We need a bracket that hangs a heated needle station on the side wall of an instrument head. The needle's vertical axis is x = 0, y = 0, and z = 0 is the heater block's underside.

The block runs at up to 90 °C. Four ceramic spacers stand on its back, with free ends in the plane y = 58 mm, at x ±17 and z 14 and 69. M4 screws pass through them into the block. The wall is 1.5 mm aluminium sheet in the plane x = 109. It offers M4 fixing points at y 79, z −16, 62 and 142, and is free from z −31 to +156.

A vial pushed onto the needle can thrust upwards with 140 N on the axis. The needle must stay upright under it, or it bends in the septum. The bracket also needs a point for an M4 earth stud. Make it for 120 instruments a year.

The thrust acts 109 mm from the wall and about 60 mm in front of the bracket's sheet, so it both bends and twists it. Twist is the worse of the two, because it tilts the needle. At the 83 mm high neck, 140 × 59.5 = 8,330 N mm gives a shear stress of 33 N/mm². The tip turns by roughly 0.5°. Aluminium of the same thickness would turn about three times as far, so I take 3 mm S355, laser cut, bent once and zinc plated.

From the neck the web widens to a foot 182 mm high, nearly all the free wall. The outer wall screws are then 158 mm apart, and the 15.3 N m of bending becomes a couple of only about 97 N, which presses the top of the foot against the wall and pulls the bottom away. The lowest screw stands 19.5 mm beside the web and 11 mm from the flange's edge, so prying can raise its pull to 97 × 30.5 / 11 = 270 N. Round an 8 mm nut behind the wall that is a shear of 270 / (π × 8 × 1.5) = 7 N/mm², which still suits thin aluminium.

The 32 mm flange turns away from the heater, where a driver reaches its screws. Four 4.5 mm holes take the spacer screws, and a 4 mm hole the earth stud.

The model, in OpenSCAD:

```openscad
// Station bracket, drawn in the instrument's coordinates: the brief's datum lies at x = 557, y = 0, z = 408. Its foot spans nearly all the free wall, and three screws there take the needle's thrust.

$fn = 96;
eps = 0.01;

HEAVY = 3.04;  // brackets and rack plates
HEAVY_R = 3.2;
HEAVY_FLANGE = 32;
HEAVY_FIX = 21;
CLEAR_4 = 4.5;
SPACER_L = 16;
SPACER_SEAT = 2;
SPACER_GAP = SPACER_L - SPACER_SEAT;
TOWER_X = 666;
STATION_X = 557;
HEATER_BACK = 44;
HEATER_Z = [408, 491];
HEATER_SCREWS = [for (x = [-17, 17], z = [422, 477]) [x, z]];
STATION_Y = HEATER_BACK + SPACER_GAP;
STATION_X_STEPS = [529, 585, 645];  // the bracket's tip, and where its web widens
STATION_FOOT = [380, 562];
STATION_SCREWS = [392, 470, 550];
EARTH_AT = [620, 450];
EARTH_D = 4;
TIP_R = 3;

tip = STATION_X_STEPS[0];
neck = STATION_X_STEPS[1];
root = STATION_X_STEPS[2];

function arc(centre, r, from, to, steps = $fn / 4) =
    [for (i = [0:steps])
        let (a = from + (to - from) * i / steps)
        centre + r * [cos(a), sin(a)]];

// Sheet along z, bent square at the tower wall.
module folded() {
    outer_r = HEAVY_R + HEAVY;
    bend = [TOWER_X - outer_r, STATION_Y + outer_r];
    translate([0, 0, STATION_FOOT[0] - 1])
        linear_extrude(STATION_FOOT[1] - STATION_FOOT[0] + 2)
            polygon(concat(
                [[tip - 1, STATION_Y]],
                arc(bend, outer_r, -90, 0),
                [[TOWER_X, STATION_Y + HEAVY_FLANGE],
                 [TOWER_X - HEAVY, STATION_Y + HEAVY_FLANGE]],
                arc(bend, HEAVY_R, 0, -90),
                [[tip - 1, STATION_Y + HEAVY]]
            ));
}

// The bracket's outline in x and z, through the whole depth of the flange.
module outline() {
    translate([0, STATION_Y + HEAVY_FLANGE + 1, 0])
        rotate([90, 0, 0])
            linear_extrude(HEAVY_FLANGE + 2)
                polygon(concat(
                    arc([tip + TIP_R, HEATER_Z[0] + TIP_R], TIP_R, 180, 270),
                    [[neck, HEATER_Z[0]],
                     [root, STATION_FOOT[0]],
                     [TOWER_X + 1, STATION_FOOT[0]],
                     [TOWER_X + 1, STATION_FOOT[1]],
                     [root, STATION_FOOT[1]],
                     [neck, HEATER_Z[1]]],
                    arc([tip + TIP_R, HEATER_Z[1] - TIP_R], TIP_R, 90, 180)
                ));
}

module web_hole(x, z, d) {
    translate([x, STATION_Y - eps, z])
        rotate([-90, 0, 0])
            cylinder(d = d, h = HEAVY + 2 * eps);
}

module flange_hole(y, z, d) {
    translate([TOWER_X - HEAVY - eps, y, z])
        rotate([0, 90, 0])
            cylinder(d = d, h = HEAVY + 2 * eps);
}

difference() {
    intersection() {
        folded();
        outline();
    }
    for (p = HEATER_SCREWS)
        web_hole(STATION_X + p[0], p[1], CLEAR_4);
    web_hole(EARTH_AT[0], EARTH_AT[1], EARTH_D);
    for (z = STATION_SCREWS)
        flange_hole(STATION_Y + HEAVY_FIX, z, CLEAR_4);
}
```
